Design the body of a hand-operated drain valve for a chiller's bath: water and ethanol, -20 to 80 °C, 0.02 bar. 2,000 a year.

Zero is the front of a 1.5 mm steel wall with a 14.2 mm hole. Behind it a hose of 10 mm bore begins 8 mm back. In front, an 8 mm spout tube leaves to the right, its axis 6 mm out. A closed panel stands 33 mm out.

The valve screw is given, measured from under its 6.5 mm thick head:
- M14 x 1 thread, 2 to 6.2 mm
- 6.4 mm neck, to 12.2 mm
- 10.7 mm plunger, with a 1.5 mm O-ring in an 8.6 mm groove at 14.5 mm
- shoulder pressing a 5 x 2 mm O-ring, at 22.9 mm
- 5.8 mm nose, ending at 26 mm

The head's landing must set the O-ring's squeeze. The screw must open 3.5 mm and never come out. Turning it takes up to 0.2 N m.

Nearly everything lies on one axis, so I turn the body from 19 mm hexagon bar. It is 304 stainless steel, since it stays wet.

It stands 26 mm out from the wall, and with the screw's head that makes 32.5 of the 33 mm. The seat lies 1.5 mm out, round a 6 mm passage. When the head lands, the 2 mm O-ring has 1.6 mm left, a squeeze of 20%. An 11 mm bore leaves the stem's 1.5 mm ring 1.2 mm, and a tapered lead-in guides it in.

The 8.1 mm spout hole lies between seat and stem ring. The thread is 8 mm deep, 1.8 mm more than the closed screw needs, so the head always lands first.

A 2 mm cross hole, 4.4 mm off the axis and 18.3 mm out, takes a spring pin beside the neck. The plunger meets it after 3.5 mm.

Behind, an M14 x 1 thread takes a lock nut, which passes over the 11.6 mm barb of the hose tail.

The model, in build123d:

```python
"""Drain valve body. Zero is the front of the wall; Z points out of it, +Y to the right and -X up.

Only the corners in DRAIN_SPOUT are in the chiller's own axes.
"""

from build123d import *

SHEET = 1.5
WAIST_Y = 36
DRAIN_Z = 241
SPOUT_Z = 6
DRAIN_SPOUT = ([(6, WAIST_Y - SPOUT_Z, DRAIN_Z), (22, WAIST_Y - SPOUT_Z, DRAIN_Z), (35, WAIST_Y - SPOUT_Z - 13, DRAIN_Z)], 8, 0.8, 12)  # for hose DN 8
VALVE_H, VALVE_AF, VALVE_SEAT, VALVE_THREAD, VALVE_BORES = 26, 19, 1.5, 8, (6, 11)
VALVE_NOSE, VALVE_LEAD_IN = [(22, VALVE_H - 0.9), (VALVE_AF, VALVE_H)], [(13, 16.5), (12, 16.5), (VALVE_BORES[1], 15.6)]
VALVE_TAIL = [(9.6, -22), (11.6, -18), (10, -18), (10, -7), (12.6, -7), (14, -6.3), (14, -1.5), (12.4, -1.5), (12.4, 0), (VALVE_AF, 0), (22, 0.9)]
PLUG_NECK_Z = 13.8
PLUG_LIFT = 3.5
STOP_PIN_D = 2
STOP_PIN_AT = (4.4, PLUG_NECK_Z + PLUG_LIFT + STOP_PIN_D / 2)  # beside the screw's neck, so that the screw can't come out
UNDER = (Align.CENTER, Align.CENTER, Align.MAX)
UP = (0, 0, 1)
BACK = (0, 1, 0)


def at(x, y, z, way=UP):
    return Plane((x, y, z), z_dir=way).location


def front(y):
    """The plane at y, facing -Y, which is the valve's left."""
    return Plane.XZ.offset(-y)


def pierce(plane, points, d, depth=SHEET):
    """Holes from the plane inward."""
    with BuildPart() as drills:
        with Locations(plane), Locations(*points):
            Cylinder(d / 2, depth, align=UNDER)
    add(drills.part, mode=Mode.SUBTRACT)


def turned(outline, flats=0):
    """A piece turned to its outline, from hexagon bar if it has flats."""
    with BuildPart() as piece:
        with BuildSketch(Plane.XZ):
            Polygon(*[(d / 2, z) for d, z in outline], align=None)
        revolve(axis=Axis.Z)
        if flats:
            with BuildSketch():
                RegularPolygon(flats / 2, 6, major_radius=False)
            extrude(amount=100, both=True, mode=Mode.INTERSECT)
    return piece.part


passage, bore = VALVE_BORES
with BuildPart() as body:
    add(turned([(passage, VALVE_TAIL[0][1]), *VALVE_TAIL, *VALVE_NOSE, (14, VALVE_H), (14, VALVE_H - VALVE_THREAD),
                (VALVE_LEAD_IN[0][0], VALVE_H - VALVE_THREAD), *VALVE_LEAD_IN, (bore, VALVE_SEAT), (passage, VALVE_SEAT)], VALVE_AF))
    pierce(at(0, VALVE_AF / 2, SPOUT_Z, BACK), [(0, 0)], DRAIN_SPOUT[1] + 0.1, VALVE_AF / 2)
    pierce(front(-VALVE_AF / 2), [STOP_PIN_AT], STOP_PIN_D, VALVE_AF)

result = body.part
```
